We need a seat for a bought index plunger, the same piece in two places on a glazing trolley: 300 a year.

The plunger has an M16 × 1.5 thread, 26 mm long below its hexagon. Its 10 mm pin stands 8 mm beyond the thread and draws back level with the thread's end.

Each seat sits on the flat outside of a square steel tube, over a 16.5 mm hole, and the pin locks a second tube sliding inside. In the first place the outer wall is 3 mm, the gap 0.5 mm and the inner wall 3 mm. In the second they are 2, 0.5 and 2 mm. The pin must pass right through the inner wall when locked and clear it when drawn.

The pin is pushed sideways with up to 440 N. The trolley stands in the rain.

The length decides whether the plunger works. To pass the 3 mm inner wall, the pin must reach 6.5 mm below the seat, so the boss may be at most 34 − 6.5 = 27.5 mm long. To clear the inner tube at the thinner place, the drawn pin may reach only 2.5 mm, so the boss must be at least 26 − 2.5 = 23.5 mm. At 25 mm one piece serves both.

It is turned from bright S355 bar, which welds to the tubes. The outside is 28 mm, leaving 6 mm of wall round the thread for the weld. The M16 × 1.5 thread is tapped after welding, so that heat cannot pull it out of shape. Both ends have 0.5 mm lead-ins.

The model, in CadQuery:

```python
"""Plunger boss."""

import cadquery as cq

LEAD_IN = 0.5
BOSS_D = 28
BOSS_LONG = 25
BOSS_THREAD = 16

result = (
    cq.Workplane("XY")
    .circle(BOSS_D / 2)
    .circle(BOSS_THREAD / 2)  # M16x1.5
    .extrude(BOSS_LONG)
    .faces("|Z")
    .edges()
    .chamfer(LEAD_IN)
)
```
